Cloth lies against this plate while slanted needles come through it and hold the cloth. It must not snag or wear as goods slide over it.

Positions are from the plate's centre, on its outer surface.

- Needles: 0.9 mm thick, 30 degrees to the surface, moving only along themselves.
- Nine to a row at 5.7 mm pitch. The rows at y = -8.55 and 5.45 lean toward +x and cross the surface at x = -17.5 to 28.1. Two more rows are these turned half round.
- Seat: a recess 77.6 x 21.6 mm and 0.8 mm deep, with corners of R2, but R5.5 at +x, +y. The surface lies flush with the rim.
- Two M2 button-head screws at x = ±35.5, y = 0, with heads 1 mm high. Under each hole lies a notch 2.8 mm wide.
- 500 a year.

A flush fit in the recess sets the thickness at 0.8 mm. Hard 301 strip stays flat at that thickness and resists scratches. Laser cutting makes outline and 36 slots in one go, with no die to pay for at 500 a year. Tumbling and polishing then take off the edges that would catch a thread.

A needle at 30 degrees takes up 0.9 / sin 30 + 0.8 / tan 30 = 3.2 mm of length in the plate. The slots are 4.5 x 1.6 mm, which leaves about 0.65 mm at each end and 0.35 mm at each side. Webs of 1.2 mm remain between slots. Each slot is centred on the needle at half the plate's thickness, 0.7 mm back from where it crosses the surface.

The outline is 0.2 mm smaller than the recess all round and repeats its R5.5 corner. Turned over, the plate won't drop in.

In plain holes, button heads would stand 1 mm proud of the surface and snag cloth. Both holes therefore have a 90-degree countersink, 4.6 mm wide at the surface, for M2 x 8 countersunk screws, which the assembly's designer is asked to fit in place of the button heads. Their heads are at most 4.48 mm wide and lie at least 0.06 mm below the surface. A carbide tool cuts the countersinks after the laser and before tumbling.

The countersinks go right through the plate and are 3.0 mm wide at its underside. The heads are 1.24 mm deep and reach 0.5 mm below the plate, so the guide block's designer is asked to widen the notch under each hole from 2.8 to 3.4 mm. That leaves 0.2 mm at each side of the head.

The model, in FreeCAD:

```python
"""Face plate. Its inner side lies on z = 0 and its outer surface at z = 0.8."""

import math
import FreeCAD as App
import Part
from FreeCAD import Vector

NEEDLE_ANGLE = 30
TAN = math.tan(math.radians(NEEDLE_ANGLE))
BODY_W = 24
HEAD_L = 80
HEAD_W = BODY_W
RIM_W = 1.2
RECESS_R = 2
KEY_CORNER_R = 5.5  # the rear right corner of the recess and the face plate, which goes in one way only
FACE_T, FACE_GAP = 0.8, 0.2
FACE_L, FACE_W = (size - 2 * (RIM_W + FACE_GAP) for size in (HEAD_L, HEAD_W))
FACE_SCREW_X = 35.5
FACE_SCREW_COUNTERSINK_D = 4.6  # at the outer surface; sinks heads of up to 4.48
NEEDLE_SLOT_L, NEEDLE_SLOT_W = 4.5, 1.6
BLOCK_W = 9.5
NEEDLE_COUNT, NEEDLE_PITCH, NEEDLE_FIRST_X = 9, 5.7, -17.5
NEEDLE_EXITS = [NEEDLE_FIRST_X + k * NEEDLE_PITCH for k in range(NEEDLE_COUNT)]
BAR_T = 2
GROOVE_SINK = 0.6
BAR_PLAY, BAR_GAP = 0.1, 0.3  # the bars that carry the needles lie on both sides of a block: play to the block, and gap between bars
INNER_BAR_Y = BLOCK_W / 2 + BAR_PLAY
OUTER_BAR_Y = INNER_BAR_Y + BAR_T + BAR_GAP
BAR_BACK_YS = (-OUTER_BAR_Y, INNER_BAR_Y + BAR_T)
ROW_YS = [y - BAR_T + GROOVE_SINK for y in BAR_BACK_YS]
NEEDLE_SLOT_PLACES = [(way * (x - FACE_T / 2 / TAN), way * y) for way in (1, -1) for y in ROW_YS for x in NEEDLE_EXITS]
FACE_SCREW_PLACES = [(way * FACE_SCREW_X, 0) for way in (-1, 1)]


def near(a, b):
    return abs(a - b) < 1e-4


def corner_edges(shape, length, width):
    return [e for e in shape.Edges
            if near(abs(e.CenterOfMass.x), length / 2) and near(abs(e.CenterOfMass.y), width / 2)]


def keyed_plate(length, width, thickness):
    """A rounded plate with one corner rounder than the others."""
    plate = Part.makeBox(length, width, thickness, Vector(-length / 2, -width / 2, 0))
    key = [e for e in corner_edges(plate, length, width) if e.CenterOfMass.x > 0 and e.CenterOfMass.y > 0]
    plate = plate.makeFillet(KEY_CORNER_R, key)
    return plate.makeFillet(RECESS_R, corner_edges(plate, length, width))


def needle_slot(x, y):
    r = NEEDLE_SLOT_W / 2
    h = NEEDLE_SLOT_L / 2 - r
    a, b = Vector(x - h, y - r, 0), Vector(x + h, y - r, 0)
    c, d = Vector(x + h, y + r, 0), Vector(x - h, y + r, 0)
    outline = Part.Wire([
        Part.LineSegment(a, b).toShape(),
        Part.Arc(b, Vector(x + h + r, y, 0), c).toShape(),
        Part.LineSegment(c, d).toShape(),
        Part.Arc(d, Vector(x - h - r, y, 0), a).toShape(),
    ])
    return Part.Face(outline).extrude(Vector(0, 0, FACE_T))


plate = keyed_plate(FACE_L, FACE_W, FACE_T)
slots = [needle_slot(x, y) for x, y in NEEDLE_SLOT_PLACES]
# The 90-degree countersinks go right through the plate
countersinks = [Part.makeCone(FACE_SCREW_COUNTERSINK_D / 2 - FACE_T, FACE_SCREW_COUNTERSINK_D / 2, FACE_T,
                              Vector(x, y, 0))
                for x, y in FACE_SCREW_PLACES]

result = plate.cut(slots + countersinks)
Part.show(result)
```
